Each end of a robot's upper arm needs a piece that joins the arm's tube to a cast joint housing and keeps the two square. The housing offers a flat face with a Ø90 bore 3.5 mm deep, twelve M4 threads on Ø102 and, midway between two of them, a Ø4 dowel at radius 51; the tube is coaxial, Ø92 outside, its end 7 mm from that face and bored to Ø86 for 30 mm. The joint carries 200 N m in bending or twist, a 5 mm cable bundle runs through the middle, and a rubber band of Ø118 will cover the screws and must find a hold.

All faces are round and coaxial, so the piece is turned from a slice of thick 6061 tube and drilled. Spigots on both sides share one axis: Ø89.9 × 3 for the housing, and Ø85.9 × 30 for the tube.

The tube is bonded on. In twist the bond sees 200,000 / (43 × 8,100) = 0.6 MPa. Four Ø4 pins back it up, and alone they would bear 93 MPa in shear. Their holes are reamed through tube and spigot together, after bonding, so that they fix the alignment set by the fixture.

The flange is Ø113 × 7. In bending its most loaded screw sees 4 × 200 / (12 × 0.102) = 650 N, well below the 3 kN or so that a tightened M4 clamps with. A groove 1 mm deep and 2 wide at the housing's side holds the band's lip. The Ø78 bore saves weight and passes the cables.

CAD program (CadQuery, mm):

```python
"""Tube flange."""

import cadquery as cq

LEAD = 0.5
SLIP = 0.1
PRESS = 0.02
CLEARANCE = {2: 2.4, 2.5: 2.9, 3: 3.4, 4: 4.5, 5: 5.5, 6: 6.6, 8: 9}
COUNT = 12
PILOT_L = 3
UPPER_FLANGE = 113
UPPER_FLANGE_T = 7
UPPER_PILOT = 90
UPPER_CIRCLE = 102
UPPER_SEAT, UPPER_SPIGOT_L, UPPER_SPIGOT_BORE = 86, 30, 78
BAND_LIP = (1, 2)
SPIGOT_L = 22
FORE_PIN = 4


def cross_pin_holes(z, d):
    """Reamed through tube and spigot at once, while the bonded link lies in the fixture that keeps its two axes parallel."""
    middle = (0, 0, z + SPIGOT_L / 2)
    along_x = cq.Workplane("YZ", origin=middle).circle((FORE_PIN - PRESS) / 2).extrude(d / 2, both=True)
    along_y = cq.Workplane("XZ", origin=middle).circle((FORE_PIN - PRESS) / 2).extrude(d / 2, both=True)
    return along_x.union(along_y)


groove, spigot, end = UPPER_FLANGE - 2 * BAND_LIP[0], UPPER_SEAT - 0.1, UPPER_FLANGE_T + UPPER_SPIGOT_L
bore_r, pilot_r, spigot_r = UPPER_SPIGOT_BORE / 2, (UPPER_PILOT - SLIP) / 2, spigot / 2

# screwed to its housing before the tube is bonded and pinned on
flange = (
    cq.Workplane("XZ")
    .polyline([
        (bore_r, -PILOT_L),
        (pilot_r - LEAD, -PILOT_L),
        (pilot_r, -PILOT_L + LEAD),
        (pilot_r, 0),
        (groove / 2, 0),
        (groove / 2, BAND_LIP[1]),
        (UPPER_FLANGE / 2, BAND_LIP[1]),
        (UPPER_FLANGE / 2, UPPER_FLANGE_T),
        (spigot_r, UPPER_FLANGE_T),
        (spigot_r, end - 1),
        (spigot_r - 1, end),
        (bore_r, end),
    ])
    .close()
    .revolve(360, (0, 0, 0), (0, 1, 0))
    .rotate((0, 0, 0), (0, 0, 1), 30)
)

screw_holes = (
    cq.Workplane("XY")
    .polarArray(UPPER_CIRCLE / 2, 180 / COUNT, 360, COUNT)
    .circle(CLEARANCE[4] / 2)
    .extrude(UPPER_FLANGE_T)
)
dowel_hole = cq.Workplane("XY").center(0, -UPPER_CIRCLE / 2).circle((4 + SLIP) / 2).extrude(UPPER_FLANGE_T)

result = flange.cut(screw_holes).cut(dowel_hole).cut(cross_pin_holes(UPPER_FLANGE_T, UPPER_SEAT))
```
